A rubber wiper, 1.2 mm thick, seals each end of a small linear carriage and is held by two screws. Rubber alone would creep under their heads. Design the stiffener that is moulded into its back and takes the clamping.

Datum: the rail's mid-plane and the bed.

- Wiper outline: 19.6 mm wide, from 2 to 9.7 mm up, with a rail opening 9.4 mm wide and 6.7 mm high. Rubber must cover the stiffener's edges.
- Screws: M1.6, 5.2 mm out on both sides, 8.2 mm up. Heads 2.8 mm across and 0.8 mm high, which must not stand out of the wiper; their seats in the rubber are 3.1 mm across. About 94 N each.
- The end cap behind has two locating pips, 1.2 mm in diameter and 0.4 mm high, 8 mm out and 6.2 mm up.
- Grease goes in through the middle, 8.5 mm up, from a 1 mm needle.
- 200,000 a year, greasy, up to 80 °C.

The heads need 0.8 mm of the wiper's 1.2 mm, so the plate may be 0.4 mm thick at most. Steel strip of 0.3 mm leaves the heads 0.1 mm below the face.

It is a flat outline with five holes, which one press tool pierces and blanks. DC01 is cheap and blanks cleanly. It is phosphated and then coated with a bonding agent, so that the rubber bonds.

The outline stays 0.2 mm inside the wiper's all round, which covers the edges with rubber except above the screws, where the room for the heads breaks out at the top. There 1.7 mm of the edge lies bare at each screw, which misses the brief. The plate can stay as it is, but the seats in the rubber must end at its front face instead of running through to the back: then 0.2 mm of rubber covers the edge there too. Screw holes of 1.8 mm leave a ring 0.5 mm wide under each head, 0.4 mm at the top. The narrowest webs, above the screw and grease holes, are 0.4 mm, still wider than the strip is thick, so the punches don't tear them. Holes of 1.25 mm fit the pips with 0.05 mm of play, and the grease hole is 1.2 mm.

The model, in CadQuery:

```python
"""Wiper plate, drawn lying flat: X is measured from the rail's mid-plane, Y is the height above the bed."""

import math

import cadquery as cq

rail_w = 9
rail_h = 6.5
top_z = 10
under_z = 2
band_depth = 0.3
screw_x, screw_z = 5.2, 8.2
wiper_hole_d = 1.8
cap_w = 19.6
cap_top, cap_under = top_z - band_depth, under_z
cap_gap, cap_roof_r = 0.2, 0.6  # round the rail
pip_x = 8
pip_z = 6.2
pip_hole_d = 1.25
port_z = 8.5
wiper_corner = 0.9
steel_t, steel_inset = 0.3, 0.2
funnel_d = 1.2
SIDES = (1, -1)
screw_places = [(side * screw_x, screw_z) for side in SIDES]
pip_places = [(side * pip_x, pip_z) for side in SIDES]


def end_outline(corner, inset):
    # an inset all round shortens the legs of a 45 degree chamfer
    shorter = inset * (2 - math.sqrt(2))
    return (
        cq.Workplane("XY")
        .center(0, (cap_top + cap_under) / 2)
        .rect(cap_w - 2 * inset, cap_top - cap_under - 2 * inset)
        .extrude(steel_t)
        .edges("|Z")
        .edges(">Y")
        .chamfer(corner - shorter)
        .edges("|Z")
        .edges("<Y")
        .chamfer(corner / 2 - shorter)
    )


def rail_opening(inset):
    gap = cap_gap + inset
    return (
        cq.Workplane("XY")
        .rect(rail_w + 2 * gap, 2 * (rail_h + gap))
        .extrude(steel_t)
        .edges("|Z")
        .fillet(cap_roof_r + inset)
    )


def plate_outline():
    """The outline of the steel plate in a wiper."""
    return (
        end_outline(wiper_corner, steel_inset)
        .cut(rail_opening(steel_inset))
        .edges("|Z")
        .edges("<Y")
        .fillet(steel_inset)
    )


plate = (
    plate_outline()
    .faces(">Z")
    .workplane(origin=(0, 0, 0))
    .pushPoints(screw_places)
    .hole(wiper_hole_d)
    .pushPoints(pip_places)
    .hole(pip_hole_d)
    .pushPoints([(0, port_z)])
    .hole(funnel_d)
)

result = plate
```
